This hub turns on a fixed 25 mm axle in a tracked robot's road wheel. It runs on two sealed 6205-2RS ball bearings, 25 x 52 x 15 mm. A 32 mm spacer holds their inner rings 22 mm apart, and an end screw clamps the inner rings and spacer with about 40 kN.

A 4 mm steel disc with a 60.3 mm hole carries the rim and is welded on at the hub's middle. The tread, at 115 mm radius, brings 2,500 N radially and 600 N sideways. The outer rings turn under the load, and the clamping force must never reach the balls. There are 600 a year.

Because the outer rings turn under load, they need a press fit, so the seats are bored to 51.98 mm for a 52 mm bearing. Welding the disc on would pull finished seats out of round, so they are bored afterwards. The hub is turned from thick mild steel tube, which welds well.

It is 52 mm long, the same as bearings and spacer together. The inboard seat is 15 mm deep and the outboard one 15.5 mm. That half millimetre leaves the second outer ring free of its shoulder, so the end screw's force passes through inner rings and spacer only.

Between the seats the bore is 44 mm. It makes 4 mm shoulders for the outer rings and clears the spacer by 6 mm all round. The outside is 60 mm, which leaves 4 mm of wall over the bearings. A 64 mm collar, 4 mm wide, stops the disc exactly at the middle for welding.

CAD program (CadQuery, mm):

```python
"""Wheel hub."""

import cadquery as cq

PLATE = 4
BEARING_D = 52
BEARING_W = 15
BEARING_SEAT = 51.98  # N7: the outer ring turns under the load
BEARING_FLOAT = 0.5  # under the second outer ring: the axle screw's force goes through the spacer, and not the balls
HUB_D, HUB_L, HUB_BORE, HUB_COLLAR = 60, 52, 44, (64, 4)
SPACER_L = HUB_L - 2 * BEARING_W
CHAMFER = 0.5


def turned(*corners):
    """The half section of a round piece, from (diameter, z) corners."""
    return cq.Workplane("XZ").polyline([(d / 2, z) for d, z in corners]).close()


HUB_OUTSIDE = ((HUB_D - 2 * CHAMFER, -HUB_L / 2), (HUB_D, CHAMFER - HUB_L / 2), (HUB_D, -PLATE / 2 - HUB_COLLAR[1]), (HUB_COLLAR[0], -PLATE / 2 - HUB_COLLAR[1]),
               (HUB_COLLAR[0], -PLATE / 2), (HUB_D, -PLATE / 2), (HUB_D, HUB_L / 2 - CHAMFER), (HUB_D - 2 * CHAMFER, HUB_L / 2))
HUB_SEATS = [((BEARING_D + 2 * CHAMFER, HUB_L / 2), (BEARING_SEAT, HUB_L / 2 - CHAMFER), (BEARING_SEAT, floor), (HUB_BORE, floor))
             for floor in (SPACER_L / 2 - BEARING_FLOAT, SPACER_L / 2)]  # outboard, inboard

hub = turned(*HUB_OUTSIDE, *HUB_SEATS[0], *[(d, -z) for d, z in reversed(HUB_SEATS[1])]).revolve(360, (0, 0, 0), (0, 1, 0))

result = hub
```
